- Cover plate round the touchscreen on a printer's lower front. It hides the electronics and comes off for service without tools other than a suction cup.
- x from the middle, z from the floor.
- It lies in a pocket of an aluminium frame: 393 wide, z 27.5 to 503, 3.5 deep, lower corners R26.5, upper corners R3.2.
- Screen: 295 x 166, corners R1, middle at z 381. Its glass stands 3 mm above the pocket's floor, and the two faces should be level.
- Six magnets in the pocket's floor, at x ±179, z 90, 260 and 470, pull on steel discs 10 x 1 that are stuck to the plate's back. The discs sink into the magnets' seats.
- Workshop air, 10 to 40 °C.
- 300 a year are needed.

A suction cup needs a smooth, tight face, and the screen's glass beside it is glossy. Dark acrylic gives both without paint. It is cut by laser from 3 mm sheet, which brings its face level with the glass and 0.5 below the frame's rim, where it is hard to catch an edge.

The outline is 392 x 474.5, 0.5 smaller than the pocket all round. Acrylic grows about three times as much as the aluminium round it: over 30 °C the difference in height is 47e-6 x 474.5 x 30 = 0.67 mm, and the pocket has 1 mm to give. A tight fit would bow the plate off its magnets.

The screen's opening is 295.6 x 166.6, so 0.3 shows on each side. The narrowest strip, above the screen, is still 38 mm wide.

There are no holes for screws. The discs are stuck to a plain back, and as they sink into the magnets' seats, the plate rests flat on the pocket's floor.

CAD program (CadQuery, mm):

```python
"""Fascia."""

import cadquery as cq

WIDTH = 404
CORNER = 32
BOTTOM = 22
RIM_W = 5.5
POCKET_X = WIDTH / 2 - RIM_W
BAND_Z0 = 503
FASCIA_T = 3
FASCIA_GAP = 0.5
SCREEN_W, SCREEN_H, SCREEN_Z = 295, 166, 381


def panel(width, z0, z1, low_r, high_r):
    """An upright plate with round corners, its back at y = 0."""
    return (
        cq.Workplane("XZ", origin=(0, 0, (z0 + z1) / 2))
        .rect(width, z1 - z0)
        .extrude(FASCIA_T)
        .edges("|Y").edges("<Z").fillet(low_r)
        .edges("|Y").edges(">Z").fillet(high_r)
    )


window = (
    cq.Workplane("XZ", origin=(0, 0, SCREEN_Z))
    .rect(SCREEN_W + 0.6, SCREEN_H + 0.6)
    .extrude(FASCIA_T)
    .edges("|Y").fillet(1.3)
)

fascia = panel(
    2 * (POCKET_X - FASCIA_GAP),
    BOTTOM + RIM_W + FASCIA_GAP,
    BAND_Z0 - FASCIA_GAP,
    CORNER - RIM_W - FASCIA_GAP,
    2.7,
).cut(window)

result = fascia
```
